This cover closes the front half of a low warehouse robot against dust and knocks; 2,000 are needed a year. Positions are from the floor under the robot's middle, x sideways, y forward, z up. It stands over a chassis rim at z 70 and rests on four M5 tapped posts at x ±205, y 80 and 250, z 210. It meets the rear cover at y 0, and a wheel arch of 121 mm radius about y 0, z 90 on each side. A lift frame reaching x ±160 and y 215 rises through it, and a plate comes down to z 239 above it. A separate front fascia fills the nose above z 100 and forward of y 335, or y 280 under the plate; its fixing points are at x ±180, y 288 on top and x ±240, y 405, z 105 at its foot. Bumpers reach x ±337 and y 482.

The cover carries no load but has many edges to meet, so I mould it in PP with a 3.5 mm wall. The side walls lean in by about 3°, which also releases them from the mould.

The deck lies at z 232.5, which leaves 6.5 mm under the lowered plate. The four screws sit in wells whose floors are at z 213.5, so their heads stay below the deck. Their 6.6 mm holes give an M5 screw room for the moulding's tolerance.

The opening for the lift frame ends at x ±166 and y 220, about 5 mm or more clear of it. Each wheel opening has a radius of 122 mm, 1 mm more than the arch, and its lower edges spread by 3° where the mould's halves shut on each other.

Under the fascia's upper edge are two ledges with screw bosses. At its foot two slotted tabs stand on shelves, and four ribs back it.

The part in FreeCAD (millimetres):

```python
"""Front cover."""

import math

import FreeCAD as App
import Part
from FreeCAD import Vector

SIDES = (-1, 1)  # left, right
CLEAR = {3: 3.4, 4: 4.5, 5: 5.5, 6: 6.6, 8: 9, 10: 11}  # ISO 273 medium
DOWN = App.Rotation(Vector(1, 0, 0), 180)


def polar(radius, angle, centre=(0, 0)):
    return centre[0] + radius * math.cos(math.radians(angle)), centre[1] + radius * math.sin(math.radians(angle))


def lean(height, angle):
    return height * math.tan(math.radians(angle))


BODY_PLAN = (330, 468, 700, 95)
DECK_PLAN = (293, 370, 668, 78)
WALL, SEAM, BLEND = 3.5, 0.4, 8
CORNER_R, SHUT_OFF = WALL / 2, 3  # inside corners between walls; the least lean where a mould's halves shut on each other
SKIRT_Z, SILL_Z, BROW_Z = 71, 100, 196
SKIN_ROWS = ((SKIRT_Z, 0), (201, 6.5), (218, 23), (220, 90))  # height, inset: foot, shoulder, deck edge, deck
DECK_Z, DECK_FLAT, DECK_DRAFT, DECK_BLEND = 232.5, 270, 12, 200
DECK_RUN = 20  # at the ends the slope rises so much further, and runs under the deck
FASCIA_Y, REAR_CHEEK_Y, CHEEK_R = 335, 385, 10
FASCIA_TOP_Y, FASCIA_TOP_X = 280, 245  # where a fascia ends under the plate
JOINT_LINE = ((SEAM + lean(DECK_Z - SKIRT_Z, 1), SKIRT_Z), (SEAM, DECK_Z + 1))  # y and z of the edge where the covers meet
HATCH_X, HATCH_FRONT = 166, 220  # opening for the lift frame
POST_X, POST_YS, POST_LENGTH, WELL_D = 205, (80, 250), 160, 17
LEDGE_XS = (-180, 180)
LEDGE_Y = 288
SILL_RIB_XS = (-170, -110, 110, 170)
FOOT_X, FOOT_Y, FOOT_Z, TAB_T, SHELF_Z = 240, 405, 105, 3, 98  # screws at a fascia's foot
BOSS_D, PILOT_D = 6.4, 2.3  # for 2.9 mm tapping screws
ARCH_R = 121
PAD_Z = 50
WHEEL_D = 180
AXLE_Z = WHEEL_D / 2
FRAME_R = 40
COVER_POSTS = [(s * POST_X, y) for y in POST_YS for s in SIDES]


def bore(part, places, diameter, start, end):
    """Cuts plain holes along z in the part."""
    return part.cut([Part.makeCylinder(diameter / 2, end - start, Vector(x, y, start)) for x, y in places])


def rounded(points, radii):
    """A closed wire through the points, with a radius (or 0) at each."""
    corners = []
    for i, (corner, radius) in enumerate(zip(points, radii)):
        if not radius:
            corners.append((corner,))
            continue
        back = (points[i - 1] - corner).normalize()
        ahead = (points[(i + 1) % len(points)] - corner).normalize()
        half = back.getAngle(ahead) / 2
        run = radius / math.tan(half)
        middle = corner + (back + ahead).normalize() * (radius / math.sin(half) - radius)
        corners.append((corner + back * run, middle, corner + ahead * run))
    edges = []
    for i, corner in enumerate(corners):
        if len(corner) == 3:
            edges.append(Part.Arc(*corner).toShape())
        edges.append(Part.LineSegment(corner[-1], corners[(i + 1) % len(corners)][0]).toShape())
    return Part.Wire(edges)


def across(outline, reach):
    """Extrudes an outline in the YZ plane so far to both sides."""
    return Part.Face(outline).extrude(Vector(2 * reach, 0, 0)).translated(Vector(-reach, 0, 0))


def drafted(place, width, height, radius, length, draft):
    """A rounded bar that stands on the place and narrows by the draft (widens, if that is negative)."""
    sections = []
    for rise in (0, length):
        less = lean(rise, draft)
        x, y = width / 2 - less, height / 2 - less
        points = [Vector(-x, -y, rise), Vector(x, -y, rise), Vector(x, y, rise), Vector(-x, y, rise)]
        sections.append(rounded(points, [radius - less] * 4))
    return Part.makeLoft(sections, True, True).transformed(place.toMatrix())


def plan(outline, inset, z, run=0):
    half_w, half_l, bow, corner = (size - inset for size in outline)
    bow_y = half_l - bow
    x = half_w - corner
    rise = math.sqrt((bow - corner) ** 2 - x ** 2)
    y = bow_y + rise
    angle = math.degrees(math.atan2(rise, x))
    mid_x, mid_y = polar(corner, angle / 2, (x, y))
    end_x, end_y = polar(corner, angle, (x, y))
    half = [(half_w, y), (mid_x, mid_y), (end_x, end_y), (0, half_l),
            (-end_x, end_y), (-mid_x, mid_y), (-half_w, y), (-half_w, -y)]
    edges = []
    for end in SIDES:
        p = [Vector(end * px, end * py - run, z) for px, py in half]
        edges += [Part.Arc(*p[0:3]).toShape(), Part.Arc(*p[2:5]).toShape(), Part.Arc(*p[4:7]).toShape()]
        edges.append(Part.LineSegment(p[6], p[7]).toShape())
    return Part.Wire(edges)


def sunk_rows(rows, depth):
    """The rows of a face that lies so deep under the skin; the first runs on below the skirt."""
    (z0, a), (z1, b), (z2, c), (z3, d) = rows
    mitre = lean(depth, 22.5)
    return (z0 - 10, a + depth - 10 * (b - a) / (z1 - z0)), (z1 - mitre, b + depth), (z2 - depth, c + mitre), (z3 - depth, d)


def deck_height(y):
    return DECK_Z - lean(max(y - DECK_FLAT, 0), 1)


def creases(body, rows):
    """The edges at the shoulder's foot and top."""
    return [e for e in body.Edges if any(all(abs(v.Z - z) < 0.005 for v in e.Vertexes) for z, _ in rows[1:3])]


def skin(depth=0):
    """The front half of the body as one solid, or what lies so deep under its face."""
    rows = sunk_rows(SKIN_ROWS, depth)

    deck = Part.makeLoft([plan(DECK_PLAN, depth - lean(15, DECK_DRAFT), 205),
                          plan(DECK_PLAN, depth + lean(20, DECK_DRAFT), 240)], True, True)
    side = [Vector(0, -400, 200), Vector(0, 400, 200)]
    side += [Vector(0, y, deck_height(y) - depth) for y in (400, DECK_FLAT, -400)]
    deck = deck.common(across(rounded(side, [0, 0, 0, DECK_BLEND, 0]), 400))
    # the rim of the deck, without the lines that cross it where it begins to fall
    rim = [e for e in deck.Edges if all(v.Z > 206 for v in e.Vertexes)
           and math.hypot(e.CenterOfMass.x, e.CenterOfMass.y - DECK_FLAT) > 10]
    deck = deck.makeFillet(CORNER_R + WALL - depth, rim)

    body = Part.makeLoft([plan(BODY_PLAN, inset, z, run) for (z, inset), run in zip(rows, (0, 0, 0, DECK_RUN))], True, True)
    body = body.makeFillet(BLEND - depth, creases(body, rows))
    front = Part.makeBox(800, 600, 300, Vector(-400, -50, 0))
    body = body.fuse(deck).common(front).removeSplitter()
    # where the deck rises from the slope
    foot = [e for e in body.Edges if all(v.Z < rows[3][0] + 0.01 for v in e.Vertexes)
            and all(v.distToShape(deck)[0] < 0.01 for v in e.Vertexes)]
    return body.makeFillet(CORNER_R + depth, foot)


def fascia_end(gap=0):
    """All that lies beyond a fascia's seam, seen from above."""
    top_y, side_y, knee = FASCIA_TOP_Y - gap, FASCIA_Y - gap, FASCIA_TOP_X + FASCIA_Y - FASCIA_TOP_Y + gap / 2
    half = [(FASCIA_TOP_X + gap / 2, top_y), (knee, side_y), (420, side_y), (420, 560)]
    points = [Vector(x, y, 0) for x, y in half + [(-x, y) for x, y in half[::-1]]]
    return Part.Face(Part.makePolygon(points + points[:1])).extrude(Vector(0, 0, 320))


def fascia_zone(gap=0):
    """The part of an end that is fascia. Its level edges fall by a degree, for draft."""
    def level(z, y):
        return Vector(0, y, z - gap - lean(y - REAR_CHEEK_Y, 1))

    cheek = FASCIA_Y - gap
    side = [level(BROW_Z, 260), level(BROW_Z, cheek), level(SILL_Z, cheek),
            level(SILL_Z, 570), Vector(0, 570, 330), Vector(0, 260, 330)]
    return fascia_end(gap).common(across(rounded(side, [0, 0, CHEEK_R + gap, 0, 0, 0]), 430))


def arch_opening():
    y, z = polar(ARCH_R + 1, SHUT_OFF, (0, AXLE_Z))
    foot = y + lean(z, SHUT_OFF)
    left, right = Vector(0, -y, z), Vector(0, y, z)
    flanks = Part.makePolygon([left, Vector(0, -foot, 0), Vector(0, foot, 0), right])
    arch = Part.Arc(right, Vector(0, 0, AXLE_Z + ARCH_R + 1), left).toShape()
    return across(Part.Wire(flanks.Edges + [arch]), 420)


def wells(grow):
    """The sunk seats of a cover's screws."""
    foot = PAD_Z + POST_LENGTH + WALL - grow
    return [Part.makeCone(WELL_D / 2 + grow, WELL_D / 2 + grow + lean(30, 3), 30, Vector(x, y, foot)) for x, y in COVER_POSTS]


def sill_rib_top(x):
    angle = math.degrees(math.acos(x / BODY_PLAN[2]))
    origin = Vector(*polar(BODY_PLAN[2] - 6, angle, (0, BODY_PLAN[1] - BODY_PLAN[2])), SILL_Z + 4)
    return App.Placement(origin, App.Rotation(Vector(0, 0, 1), angle) * DOWN)


SILL_FITTINGS = [(sill_rib_top(x), 9, 2.4, 20) for x in SILL_RIB_XS]
SILL_FITTINGS += [(App.Placement(Vector(s * FOOT_X, FOOT_Y + 8, SHELF_Z), DOWN), 16, 25, TAB_T) for s in SIDES]


def foot_tab(x):
    """Stands on a shelf, with a slot that is open upward."""
    upright = App.Rotation()
    tab = drafted(App.Placement(Vector(x, FOOT_Y - TAB_T / 2, SHELF_Z), upright), 13, TAB_T + 0.1, 0.6, FOOT_Z + 4 - SHELF_Z, 0.6)
    return tab.cut(drafted(App.Placement(Vector(x, FOOT_Y, FOOT_Z - 2), upright), 3.3, 12, 0.6, 10, -1))


def hatch():
    place = App.Placement(Vector(0, 0, SKIRT_Z + 129), App.Rotation())
    return drafted(place, 2 * HATCH_X + 1, 2 * HATCH_FRONT + 1, FRAME_R, 40, 1)


under = DECK_Z - WALL
inside = skin(WALL)

fittings = []
for x in LEDGE_XS:  # ledges with a boss, under the fascia's edge
    fittings.append(drafted(App.Placement(Vector(x, FASCIA_TOP_Y + 6, under + 1), DOWN), 22, 18, 2, 3.5, 2))
    for s in SIDES:
        fittings.append(drafted(App.Placement(Vector(x + s * 8, FASCIA_TOP_Y - 3, under + 1), DOWN), 2.2, 32, 0.6, 9, 1))
    fittings.append(Part.makeCone(BOSS_D / 2, BOSS_D / 2 + lean(11, 1), 11, Vector(x, LEDGE_Y, under - 11)))
for top, length, width, depth in SILL_FITTINGS:
    fittings.append(drafted(top, length, width, 0.6, depth, 1))
for top, *_ in SILL_FITTINGS[-2:]:  # a tab on each shelf, a gusset under it
    fittings += [foot_tab(top.Base.x), drafted(top, 2.4, 22, 0.6, 12, 1)]
fittings = fittings[0].multiFuse(fittings[1:]).removeSplitter().common(inside)

room = inside.cut(wells(WALL))

shell = skin()
for tool in [room, *wells(0), fascia_zone(SEAM), arch_opening(), hatch()]:
    shell = shell.cut(tool)
# the joint over the wheels, and the foot
joint = [JOINT_LINE[0], (500, SKIRT_Z), (500, DECK_Z + 1), JOINT_LINE[1], JOINT_LINE[0]]
shell = shell.common(across(Part.makePolygon([Vector(0, y, z) for y, z in joint]), 400))
shell = shell.fuse(fittings).removeSplitter()
shell = bore(shell, COVER_POSTS, CLEAR[6], PAD_Z + POST_LENGTH, DECK_Z)
shell = bore(shell, [(x, LEDGE_Y) for x in LEDGE_XS], PILOT_D, under - 11, DECK_Z)

result = shell
Part.show(result)
```
